- A bar across the top of a field robot's frame, which carries the posts of its bodywork and the rubber mounts of its electronics tray.
- Datum: middle of the top of the frame's cross member at that end; x toward the robot's tail, y across, z up.
- Below: a cross member with M5 threads at x = 0, y = ±28. The side rails' top edges, at y = ±58 to ±62, lie level with it.
- Rubber mounts: 15 mm across, M4 studs 6 mm long, at x = 0, y = ±70.
- Body posts: 12 mm round with M5 threads, standing at x = -22. At one end of the robot they are at y = ±92, at the other at ±134.
- Load: somebody leans on the bodywork, 100 N down on one post.
- Two a year, one for each end. Dew and dust.

Both ends of the robot want the same bar except for the posts' spacing, so I give it both pairs of post holes and cut two alike.

A flat bar is enough. It is laser cut from 6 mm 6061-T6, 22 mm wide, then drilled and tapped. It runs straight over the frame and sweeps 22 mm toward the robot's nose on each side, between the rubber mounts and the inner post holes. The corners are rounded, so no sharp notch lies in the bent part.

The rails support it at y = 62. With 100 N on the outermost post, the weakest section is at the M4 hole, where 18 x 6 mm remains: 100 × 64/108 = 59 MPa, a quarter of what the alloy stands. The end sinks by less than a millimetre.

The 6 mm thickness also gives the M4 studs their full length of thread. Post screws come up from below through 5.5 mm holes.

The model, in CadQuery:

```python
"""Post bar."""

import functools
import math
import cadquery as cq

POST_SWEEP, POST_Y = 22, (92, 134)  # POST_Y: from the middle to a post, at the robot's front and at its rear
CROSS_TOP_Y = 28
BAR_T = 6
BAR_W = 22
MOUNT_Y = 70
CLEAR = {3: 3.4, 4: 4.5, 5: 5.5, 6: 6.6}
SIDES = (-1, 1)
piece = functools.cache


@piece
def make_post_bar():
    half = BAR_W / 2
    bend_y = MOUNT_Y + 4
    bend = math.atan2(POST_SWEEP, POST_Y[0] - bend_y)
    miter = half * math.tan(bend / 2)
    inner_x, outer_x = half - POST_SWEEP, -half - POST_SWEEP
    front, rear = POST_Y

    bar = (
        cq.Workplane("XY")
        .moveTo(inner_x, -rear)
        .lineTo(inner_x, -front - miter)
        .lineTo(half, -bend_y - miter)
        .lineTo(half, bend_y + miter)
        .lineTo(inner_x, front + miter)
        .lineTo(inner_x, rear)
        .threePointArc((-POST_SWEEP, rear + half), (outer_x, rear))
        .lineTo(outer_x, front - miter)
        .lineTo(-half, bend_y - miter)
        .lineTo(-half, -bend_y + miter)
        .lineTo(outer_x, -front + miter)
        .lineTo(outer_x, -rear)
        .threePointArc((-POST_SWEEP, -rear - half), (inner_x, -rear))
        .close()
        .extrude(BAR_T)
    )

    # the bends: tight on the inside, wide on the outside
    radius = BAR_W * 0.6
    bar = (
        bar.edges("|Z")
        .filter(lambda e: abs(e.Center().y) < rear - 1 and outer_x + 1 < e.Center().x < half - 1)
        .fillet(radius - half)
    )
    bar = (
        bar.edges("|Z")
        .filter(
            lambda e: abs(e.Center().y) < rear - 1
            and (e.Center().x < outer_x + 0.01 or e.Center().x > half - 0.01)
        )
        .fillet(radius + half)
    )

    screws = [(0, s * CROSS_TOP_Y) for s in SIDES]
    screws += [(-POST_SWEEP, s * y) for s in SIDES for y in POST_Y]
    return (
        bar.faces(">Z")
        .workplane(origin=(0, 0, 0))
        .pushPoints(screws)
        .hole(CLEAR[5])
        .faces(">Z")
        .workplane(origin=(0, 0, 0))
        .pushPoints([(0, s * MOUNT_Y) for s in SIDES])
        .hole(4)
    )


result = make_post_bar()
```
